- Job: keep dry oxide powder, with grains up to 0.2 mm, inside a flat heater tube whose ends are pressed shut but not sealed. Water vapour must still get out when the heater is dried.
- Bore at the plug: 36.5 × 6.6 mm, corner radius 0.8 mm. Beyond it the bore tapers shut over 10 mm.
- At one end, a ceramic block stands 2 mm before the taper starts. At the other, live wire ends 7.3 mm before it.
- The end by the ceramic block is shut first, while the tube is empty. The bore up to its taper is still 6.9 mm high when the plugs and the powder go in, and is pressed to 6.6 mm afterwards. Then the other end is shut.
- The plug must not conduct, and must stand furnace drying and service above 115 °C.
- Two to a heater, 20,000 a year.

The plug has to stop grains and pass vapour, which calls for something porous. It must also yield when the tube is pressed round it. Ceramic fibre board does both, does not conduct and stands the furnace. A solid ceramic plug could crack under the press and would hold the damp in.

It is cut larger than the bore, 36.8 × 7.2 mm with 0.8 mm corners. The section of the finished bore, 36.5 × 6.6 mm, would be too small: while the powder goes in, the bore is 6.9 mm high, and a 0.3 mm gap would let 0.2 mm grains past. Even the pressed tube would not squeeze such a plug. At 7.2 mm, the open bore squeezes its height by 0.3 mm and the finished bore by 0.6 mm.

It is 2 mm thick, which fills the space between the ceramic block and the start of the taper. The powder pushes it outward, and the narrowing bore wedges it there, so it needs no other fixing. At the far end it leaves 5.3 mm of powder between itself and the wire.

CAD program (CadQuery, mm):

```python
"""End plug. A dry wad of ceramic fibre, which the powder wedges against the ramp. It keeps the powder in, and lets damp dry out."""

import cadquery as cq

STRIP_W = 38.1
CORNER_R = 1.6
WALL = 0.8
STRIP_H = 8.2
BORE_W, BORE_H, BORE_R = STRIP_W - 2 * WALL, STRIP_H - 2 * WALL, CORNER_R - WALL
# Oversize, since the bore is still 0.3 higher than BORE_H while the powder goes in
PLUG_W, PLUG_H = BORE_W + 0.3, BORE_H + 0.6
PLUG_T = 2

plug = (
    cq.Workplane("XY")
    .rect(PLUG_W, PLUG_H)
    .extrude(PLUG_T)
    .edges("|Z")
    .fillet(BORE_R)
)

result = plug
```
